- Job: joins two sections of a catapult rail end to end, so that the rail can be parted for transport and put together by hand.
- Datum: the joint plane, on the centre line of the rail's lower cell.
- The cell is 56 × 56 mm inside, with 2 mm walls, and is free for at least 200 mm on both sides of the joint.
- Both rail sections have 6.6 mm cross holes through their side walls at mid-height, 40 and 110 mm from the joint, for M6 bolts. The bolts are only snug.
- Load: 600 N m of bending in the upright plane. Lengthwise, the elastics press the sections together, but the carriage is stopped in the front section while stakes hold the rear one, so the joint must also take a pull of up to 7.1 kN through its bolts.
- Outdoors, in rain and grit; parted at every hire.
- 400 a year.

The joint must bend like the rail and still slide by hand. A square tube that fills the cell does both. I make it 55.5 mm outside, which leaves 0.25 mm on each side.

No stock tube has that size, so it gets its own 6063-T6 extrusion, sawn to 300 mm, drilled and anodised. The die also lets me choose each wall. Top and bottom are 1.8 mm. The sides are 2.5 mm, because they take the bolts and the prying force. The section modulus is about 7,290 mm³, so 600 N m gives 82 MPa, about half of what the alloy bears.

Each half reaches 150 mm into its rail section, 40 mm past the outer bolt. The holes are 6.6 mm like the rail's and sit at mid-height, where bending stress is near zero. The pull of 7.1 kN goes through two bolts in each half. That is 118 MPa of bearing in the 2.5 mm sides, or 237 MPa if the clearance lets one bolt take it all; the alloy yields in bearing at about 270 MPa. The rail is of the same alloy, but its walls are only 2 mm: they see 148 MPa, or 296 MPa under one bolt. That bolt's holes in the rail then yield a little, until the second bolt bears too; they don't tear, which takes about 400 MPa. At the joint the pull adds 16 MPa to the bending, which makes 98 MPa, still well under the yield of 170 MPa.

The model, in OpenSCAD:

```openscad
// Splice. z runs along the rail from one end of the splice, so the joint plane lies at z = 150; x runs across the rail, y upright.

$fn = 96;

eps = 0.01;
CLEAR = 6.6;
SPLICE = [55.5, 2.5, 300];  // size, wall, length
SPLICE_FLANGE = 1.8;        // its top and bottom are thinner than its sides
SPLICE_BOLTS = [-110, -40, 40, 110];
BEVEL = 1;

// An extrusion made to slide in the rail's lower cell: its outside and its hollow.
module outline() {
    size = SPLICE[0];
    hull() {
        square([size, size - 2 * BEVEL], center = true);
        square([size - 2 * BEVEL, size], center = true);
    }
}

module hollow() {
    square([SPLICE[0] - 2 * SPLICE[1], SPLICE[0] - 2 * SPLICE_FLANGE], center = true);
}

module splice() {
    difference() {
        linear_extrude(height = SPLICE[2])
            outline();
        translate([0, 0, -eps])
            linear_extrude(height = SPLICE[2] + 2 * eps)
                hollow();
        for (dy = SPLICE_BOLTS)
            translate([0, 0, SPLICE[2] / 2 + dy])
                rotate([0, 90, 0])
                    cylinder(d = CLEAR, h = 2 * SPLICE[0], center = true);
    }
}

splice();
```
